The plug on a robot's tool hangs where a cabinet handle can catch it. It needs a guard.

Datum: the plug's centre on the back of the tool's base plate; z points away from the plate, toward the wrist. The plug is 40 wide in x, 34 in y and 48 long in z. It is screwed on by two M3 screws at x ±14, which come through the plate and can be up to 5 mm longer than the plug alone needs. Wires pass through the plate within 5 mm of the centre. The cable leaves the plug toward +y, so that side must stay open. Knocks come from −y.

The wrist sweeps past at z = 62; stay short of it. In −y there are 45 mm. The arm stops when its force sensor reads 100 N; take that at the guard's free edge. The plug must not be touched even then. One per tool, 50 a year. Hands come near it, so no sharp edges.

An angle of sheet metal does this: one leg is clamped under the plug, the other stands beside it. It is laser-cut from 3 mm 5052, folded once, tumbled to round the edges and powder coated.

The clamped leg is 50 mm wide and shares the plug's two M3 screws, so the guard needs no fixings of its own. A 12 mm hole in its middle passes the wires. The plug now starts 3 mm from the plate and ends at 51.

The standing leg is on the −y side and reaches z = 56. It covers the plug by 5 mm and stays 6 mm short of the wrist. Its inner face is 12 mm from the plug. With 100 N at the edge, the stress at the bend is 100·53/75 = 71 MPa, and the edge moves about 1 mm, the clamped leg's bending included, so the plug is not touched. The +y side stays open for the cable.

CAD program (CadQuery, mm):

```python
"""Plug guard. Here z points toward the plate, against the brief's z: the plate's back is at z = 0 and the standing leg reaches z = -56."""

import cadquery as cq

GUARD_W, GUARD_H, GUARD_T = 50, 56, 3
CLEAR = {2: 2.4, 2.5: 2.9, 3: 3.4, 4: 4.5, 5: 5.5, 6: 6.6, 8: 9}

PLUG_SCREWS = [(way * 14, 0) for way in (-1, 1)]

# Folded sheet, with inside radius GUARD_T
guard = (
    cq.Workplane("YZ")
    .polyline([
        (18, 0),
        (-32, 0),
        (-32, -GUARD_H),
        (-32 + GUARD_T, -GUARD_H),
        (-32 + GUARD_T, -GUARD_T),
        (18, -GUARD_T),
    ])
    .close()
    .extrude(GUARD_W / 2, both=True)
)
guard = guard.edges(cq.selectors.NearestToPointSelector((0, -32, 0))).fillet(2 * GUARD_T)
guard = guard.edges(cq.selectors.NearestToPointSelector((0, -32 + GUARD_T, -GUARD_T))).fillet(GUARD_T)

guard = (
    guard.copyWorkplane(cq.Workplane("XY"))
    .pushPoints(PLUG_SCREWS)
    .hole(CLEAR[3], GUARD_T)
    .pushPoints([(0, 0)])
    .hole(12, GUARD_T)
)

result = guard
```
